A gearbox on the end of a cleaning roller needs its outer side closed. Datum: robot centre on the floor, x outward, y rearward, z up.

The case's rim lies at x 80, wall 1.5, through (y,z) = (3.2,11.3), (9,11.3), (22,8.3), (38,8.3), (56.4,11.3), (56.4,18), (41.5,46.5), (8,64.5), (−14,53), (−2,20), corners rounded. Its bosses for 2.2 mm screws, 4.4 across, stand at (38.5,44), (6,14), (53.5,15) and (−4,54.5). A 2 mm pin at (20.1,30.4) ends at x 81.5 and needs its outer end held; its wheel, of nylon and 37.4 across, turns up to x 79.6, and the wheel's hub, 5 across, up to x 79.9. The output gear at (30,20.5), of acetal, body 17 across, has its face at x 75.7 and must not creep out of its bush. A wall stands at x 85.6. Dust and hair must stay out. We build 100,000 a year.

I make the lid a 1.5 mm plate of acetal to the case's outline. Its inside can touch two turning gears. On the idler's nylon hub, 0.1 mm away, acetal slides well without grease. The output gear is acetal too, and that pair wears and squeaks when dry, so the end of the post that keeps this gear in gets a dab of grease at assembly.

A tapered lip, 1.2 deep, leads it into the case and centres it there; the lip is left out at the bosses and near the wheel. The pin passes the plate's full thickness, so a small boss outside covers it and keeps the 2.05 mm hole blind. The hole's chamfered mouth finds the pin, which the assembler cannot see.

The output gear lies 4.3 mm below the plate, and the idler's wheel turns in between. A 3 mm post reaches past that wheel's edge and ends 0.2 mm over the gear. It stands at (35,15.6), 21 mm from the pin, so 0.8 mm clear of the wheel and still over the gear's body.

Four screws close the joint. The whole stays under x 84.

The model, in FreeCAD:

```python
"""Roller gear lid."""

import math

import FreeCAD as App
import Part
from FreeCAD import Vector

DRAFT = 0.6
SMALL_CLEAR = 2.4
SMALL_BOSS = 4.4
LEAD_IN = 0.3
LID_Z = 10.5
LID_T = 1.5
LID_LIP = 1.2
PLANE_A = (2.5, 6.2)
ROLLER_STAGES = [(0.7, 14, 52), (0.7, 12, 28)]
GEAR_PIN = 2
IDLER_X = ROLLER_STAGES[0][0] * sum(ROLLER_STAGES[0][1:]) / 2
ROLLER_OUT_X = IDLER_X + ROLLER_STAGES[1][0] * sum(ROLLER_STAGES[1][1:]) / 2
ROLLER_Y = 30
ROLLER_Z = 20.5
HEAD_END_X = 69.5
DRIVE_ANGLE = 45
HEAD_SCREWS, HEAD_LID_SCREW = [(38.5, 44), (6, 14), (53.5, 15)], (-4, 54.5)


def shape(corners, x):
    """A closed wire at x through corners (y, z, radius)."""
    points, edges, ends = [Vector(x, c[0], c[1]) for c in corners], [], []
    for k, corner in enumerate(corners):
        here, radius = points[k], corner[2]
        if not radius:
            ends.append((here, None, here))
            continue
        back = (points[k - 1] - here).normalize()
        on = (points[(k + 1) % len(points)] - here).normalize()
        half = back.getAngle(on) / 2
        run = radius / math.tan(half)
        middle = here + (back + on).normalize() * (radius / math.sin(half) - radius)
        ends.append((here + back * run, middle, here + on * run))
    for (start, middle, end), following in zip(ends, ends[1:] + ends[:1]):
        if middle is not None:
            edges.append(Part.Arc(start, middle, end).toShape())
        if (following[0] - end).Length > 1e-6:
            edges.append(Part.LineSegment(end, following[0]).toShape())
    return Part.Wire(edges)


def grown(corners, by):
    """The counterclockwise corners offset outward (or inward), with their radii."""
    new = []
    for k, (y, z, radius) in enumerate(corners):
        back, following = corners[k - 1], corners[(k + 1) % len(corners)]
        n1 = Vector(z - back[1], back[0] - y, 0).normalize()
        n2 = Vector(following[1] - z, y - following[0], 0).normalize()
        move = (n1 + n2) * (by / (1 + n1.dot(n2)))
        new.append((y + move.x, z + move.y, max(radius + by, 0)))
    return new


def prism(corners, start, end):
    """The outline drawn along X from start to end."""
    return Part.Face(shape(corners, start)).extrude(Vector(end - start, 0, 0))


def post(y, z, d, start, end, draft=DRAFT):
    """A round post along X from start to end, narrowing by draft."""
    length = abs(end - start)
    tip = d / 2 - length * math.tan(math.radians(draft))
    return Part.makeCone(d / 2, tip, length, Vector(start, y, z), Vector(math.copysign(1, end - start), 0, 0))


def rod(y, z, d, start, end):
    return Part.makeCylinder(d / 2, end - start, Vector(start, y, z), Vector(1, 0, 0))


def lead_in(y, z, d, mouth, size=LEAD_IN):
    """The chamfer at the mouth of a bore that runs along +X from it."""
    return post(y, z, d + 2 * size + 0.1, mouth - 0.05, mouth + size + 0.15, 45)


def lid_lip(outline, start):
    """A tapered lip that leads a lid into its case's mouth and centres it there."""
    taper = (LID_LIP + 0.1) * math.tan(math.radians(12))
    outer = Part.makeLoft([shape(outline, start + 0.1), shape(grown(outline, -taper), start - LID_LIP)], True, True)
    return outer.cut(prism(grown(outline, -1.3), start + 1, start - 2))


def drive_line(x):
    """(y, z) of the point that lies x along the row of gears from the roller's motor."""
    return (ROLLER_Y - (ROLLER_OUT_X - x) * math.cos(math.radians(DRIVE_ANGLE)),
            ROLLER_Z + (ROLLER_OUT_X - x) * math.sin(math.radians(DRIVE_ANGLE)))


drive_outline = [(3.2, 11.3, 2), (9, 11.3, 0), (22, 8.3, 10), (38, 8.3, 10), (56.4, 11.3, 2), (56.4, 18, 2),
                 (41.5, 46.5, 3), (8, 64.5, 12), (-14, 53, 12), (-2, 20, 20)]
screws = [*HEAD_SCREWS, HEAD_LID_SCREW]

x = HEAD_END_X + LID_Z
face = x + LID_T
idler = drive_line(IDLER_X)

plate = prism(drive_outline, x, face)
seat = rod(*idler, 3.5, face - 1, face + 0.95)

clear = [rod(*at, SMALL_BOSS + 1.6, x - 3, x) for at in screws]
clear.append(Part.makeBox(3, 18, 20, Vector(x - 3, 6, 0)))  # of the bosses and the idler
lip = lid_lip(grown(drive_outline, -1.55), x)
for tool in clear:
    lip = lip.cut(tool)

# keeps the last gear in its bush
keeper = post(*drive_line(ROLLER_OUT_X + 7), 3, x + 1, HEAD_END_X + PLANE_A[1] + 0.2)

lid = plate.multiFuse([seat, lip, keeper]).removeSplitter()

# a blind hole, a slip fit on the gear pin; it comes down blind on the pin's chamfer
pin_d = GEAR_PIN + 0.05
holes = [rod(*at, SMALL_CLEAR, x - 1, x + 3) for at in screws]
holes += [rod(*idler, pin_d, face - 2.5, face + 0.04), lead_in(*idler, pin_d, x)]
for hole in holes:
    lid = lid.cut(hole)

result = lid.removeSplitter()
Part.show(result)
```
